A robot vacuum tips back when its rear water tank is full. Design a weight for its nose that adds at least 20,000 g mm about the wheel axle.

Datum: the axle's line at x 0, robot's middle at y 0, floor at z 0; mm. The weight stands on a flat plastic seat at z 29.5. Two 3.4 holes pass through the 2.5 thick seat at x 141, y ±14.5, reached from below. Lugs at x 131 to 137 stand 46.6 apart across y. Behind, switches end at x 129.5. In front is a curved wall with an inside radius of 156 about x -4. Leads cross above z 52.5.

The robot is dropped onto its wheels and bumped all day, on damp floors; the weight must neither rattle nor rust. We build 300,000 a year.

The room is small, so density decides. A steel block of 20 x 46 x 22 mm, less its holes, weighs 157 g. Centred at x 140 it gives 22,000 g mm. The same block die cast in zinc would weigh about 134 g and give 18,800, which is too little.

A plain block needs no casting die: bright bar of 20 x 22 mm is sawn to 46 mm lengths, drilled and tapped in a jig, then zinc plated against the damp. The bar is not a usual stock size, but 300,000 blocks take about 50 tonnes a year, enough for a mill to draw it to order. Leads cross 1 mm above the block, and edges left sharp by the saw could cut into them: a tumbler rounds them by about 0.3 mm before plating. The block clears the switches by 0.5 mm, and its front corners just clear the curved wall.

Two M3 x 8 screws come up through the seat and engage 5.5 mm of thread; the thread is 8 mm deep, so they cannot bottom. The plastic seat creeps under their heads, so plain screws would work loose with the bumps and let the weight rattle: they must have a nylon locking patch on the thread. The holes lie 1 mm ahead of the block's middle, to meet the seat's. Their 2.5 mm cores run right through, which lets the plating liquid drain.

The model, in CadQuery:

```python
"""Counterweight. Keeps the caster on the floor when the tank is full.

Drawn about its own middle, with its underside at z 0; in the robot that point lies at x 140, y 0, z 29.5.
"""

import cadquery as cq

SIDES = (1, -1)  # left, right


def both(*points):
    """Each point on the left, then on the right."""
    return [(x, s * y) for x, y in points for s in SIDES]


WEIGHT, WEIGHT_SIZE, WEIGHT_SCREWS, WEIGHT_TAP = (140, 0), (20, 46, 22), both((141, 14.5)), 8


def shifted(points, by):
    return [(x + by[0], y + by[1]) for x, y in points]


def holes(points, depth, d):
    return cq.Workplane("XY").pushPoints(points).circle(d / 2).extrude(depth)


long, wide, high = WEIGHT_SIZE
screws = shifted(WEIGHT_SCREWS, (-WEIGHT[0], 0))
weight = (
    cq.Workplane("XY")
    .box(long, wide, high, centered=(True, True, False))
    .edges()
    .fillet(0.3)  # tumbled before plating: leads cross close above
    .cut(holes(screws, WEIGHT_TAP, 3))
    .cut(holes(screws, high, 2.5))
)

result = weight
```
